- Where it goes: on the gear cover of a robot's wrist, over the end of a shaft that turns at up to 2,420 rpm.
- What it does: keeps oil in and water out, and stops the shaft's outer bearing from wandering out of its bore.
- Datum: the machined face of a boss, about 79 mm across.
- Bore: 40 mm. The bearing's outer ring ends 3 mm below the face and needs a little end play.
- Shaft: 17 mm, ending level with the face. A lock ring on it, 21 mm across, turns with it.
- Threads in the boss: three M5, evenly spaced on a 60 mm circle.
- Load: no steady thrust, as the gears are straight-toothed.
- Sealant may be used on the face.
- Quantity: 300 a year.

The cap is a flange with a short spigot. The spigot is 39.9 mm across, an easy fit in the 40 mm bore, and 2.8 mm long. It ends 0.2 mm short of the bearing's outer ring, so the ring is kept in but never squeezed.

The shaft and its lock ring turn inside that spigot. A 33 mm recess clears them: it goes 2 mm deeper than the boss face, where the shaft ends, and leaves 4 mm of metal over it.

A 74 mm flange carries the M5 heads on their 60 mm circle and stays inside the boss. It is 6 mm thick and lies flat on the sealant.

With hardly any load, aluminium is enough, and it is quick to turn from bar. The recess is milled, and the three 5.5 mm holes are drilled in a jig.

The part in build123d (millimetres):

```python
"""Bearing cap. The face of the boss is at z = 232, and the spigot points to -z."""

import math
from collections import namedtuple
from build123d import *

FRAME = Location()
CLEAR = {3: 3.4, 4: 4.5, 5: 5.5, 6: 6.6, 8: 9, 10: 11, 12: 13.5, 16: 17.5}
LARGEST_DRILL = 25


def polar(r, angle, about=(0, 0)):
    return about[0] + r * math.cos(math.radians(angle)), about[1] + r * math.sin(math.radians(angle))


def ring(r, count, about=(0, 0), first=None):
    return [polar(r, (180 / count if first is None else first) + 360 * k / count, about) for k in range(count)]


def disc(d, at=(0, 0)):
    return [(*at, d / 2)]


def spans(outline):
    """For each circle: its radius, the start, middle and end of its arc, and the end of the tangent that follows."""
    pairs = list(zip(outline, outline[1:] + outline[:1]))
    normals = [math.degrees(math.atan2(b[1] - a[1], b[0] - a[0]) - math.acos((a[2] - b[2]) / math.dist(a[:2], b[:2]))) for a, b in pairs]
    for (a, b), enter, leave in zip(pairs, normals[-1:] + normals, normals):
        turn = (leave - enter) % 360 if a[2] > 0 else -((enter - leave) % 360)
        yield a[2], polar(a[2], enter, a), polar(a[2], enter + turn / 2, a), polar(a[2], leave, a), polar(b[2], leave, b)


def sketch(outline):
    if len(outline) == 1:
        return Face(Wire.make_circle(outline[0][2], Plane(origin=outline[0][:2])))
    edges = []
    for r, start, middle, end, onward in spans(outline):
        edges += [Edge.make_three_point_arc(start, middle, end)] if r else []
        edges.append(Edge.make_line(end, onward))
    return Face(Wire(edges))


def plane(axis, level):
    return {"X": Plane.YZ.offset(level), "Y": Plane.XZ.offset(-level), "Z": Plane.XY.offset(level)}[axis]


def sense(side):
    return 1 if side[0] == "+" else -1


def on(frame, side, level, at=(0, 0), spin=0):
    """A place on a face of a link: its z points out of that side."""
    face = plane(side[1], level)
    out = [sense(side) * (axis == side[1]) for axis in "XYZ"]
    return frame * Plane(face.from_local_coords(at), face.x_dir, out).location * Rot(0, 0, spin)


def block(axis, outline, start, end, edge=0, draft=0):
    """An outline extruded along an axis, with draft, and its far edge rounded."""
    with BuildPart(mode=Mode.PRIVATE) as part:
        extrude(sketch(outline), abs(end - start), taper=draft)
        if edge:
            fillet(part.faces().sort_by(Axis.Z)[-1].edges(), edge)
    solid = part.solid() if (end > start) != (axis == "Y") else part.solid().mirror(Plane.XY)
    return solid.moved(plane(axis, start).location)


def spun(points, at=Location()):
    """A half section of points (r, z), revolved."""
    return Solid.revolve(Face(Wire.make_polygon([(r, 0, z) for r, z in points])), 360, Axis.Z).moved(at)


Milled = namedtuple("Milled", "what side outline floor top lead", defaults=[0])
Drilled = namedtuple("Drilled", "what side level spots d depth thread pitch thread_depth reamed cone", defaults=[0, 0, 0, False, 0.36])


def bored(what, side, d, at, top, floor, lead=1):
    return Milled(what, side, disc(d, at), floor, top, lead)


def cutters(feature):
    if isinstance(feature, Drilled):
        r, depth = feature.d / 2, feature.depth
        mouth = [(r, -feature.thread_depth), (feature.thread / 2, -feature.thread_depth), (feature.thread / 2, 1)] if feature.thread else [(r, 1)]
        return [spun([(0, -depth - feature.cone * r * (feature.d <= LARGEST_DRILL)), (r, -depth), *mouth, (0, 1)], on(FRAME, feature.side, feature.level, at)) for at in feature.spots]
    if feature.lead:
        (*at, r), depth, lead = feature.outline[0], abs(feature.top - feature.floor), feature.lead
        return [spun([(0, -depth), (r, -depth), (r, -lead), (r + lead + 0.2, 0.2), (0, 0.2)], on(FRAME, feature.side, feature.top, tuple(at)))]
    return [block(feature.side[1], feature.outline, feature.floor, feature.top)]


def cut(*solids):
    add(list(solids), mode=Mode.SUBTRACT, clean=False)


def machine(features):
    if features:
        cut(*[solid for feature in features for solid in cutters(feature)])


Turned = namedtuple("Turned", "start outside inside lead threads features", defaults=[(), 1, (), ()])


def stepped(start, steps, lead, out):
    """Points (r, z) along the steps, with each outer corner chamfered, except at a groove."""
    radii, ends = [d / 2 for d, _ in steps], [start] + [z for _, z in steps]
    high = [out * r for r in radii]
    groove = [0 < k < len(high) - 1 and h < min(max(high[:k]), max(high[k + 1:])) for k, h in enumerate(high)]
    points = []
    for k, r in enumerate(radii):
        drop = [1e3 if not 0 <= n < len(radii) else 0 if groove[n] else high[k] - high[n] for n in (k - 1, k + 1)]
        a, b = (min(lead, d / 2, (ends[k + 1] - ends[k]) / 3) if d > 0 and r else 0 for d in drop)
        points += [(r - out * a, ends[k])] + [(r, ends[k] + a)] * (a > 0) + [(r, ends[k + 1] - b)] * (b > 0) + [(r - out * b, ends[k + 1])]
    return points


INPUT_END = 229
INPUT_BOSS = (196, 232)
CAP_SCREWS = ring(30, 3)
BEARING_CAP = Turned(INPUT_END + 0.2, [(39.9, INPUT_BOSS[1]), (74, INPUT_BOSS[1] + 6)], lead=0.5,
                     features=[bored("recess", "-Z", 33, (0, 0), INPUT_END, INPUT_BOSS[1] + 2, 0), Drilled("screws", "-Z", INPUT_BOSS[1], CAP_SCREWS, CLEAR[5], 7)])
sizes = BEARING_CAP

inside = stepped(sizes.start, sizes.inside or [(0, sizes.outside[-1][1])], sizes.lead, -1)
with BuildPart(mode=Mode.PRIVATE) as piece:
    with BuildSketch(Plane.XZ):
        Polygon(*stepped(sizes.start, sizes.outside, sizes.lead, 1), *inside[::-1], align=None)
    revolve(axis=Axis.Z)
    machine(sizes.features)

result = piece.part
```
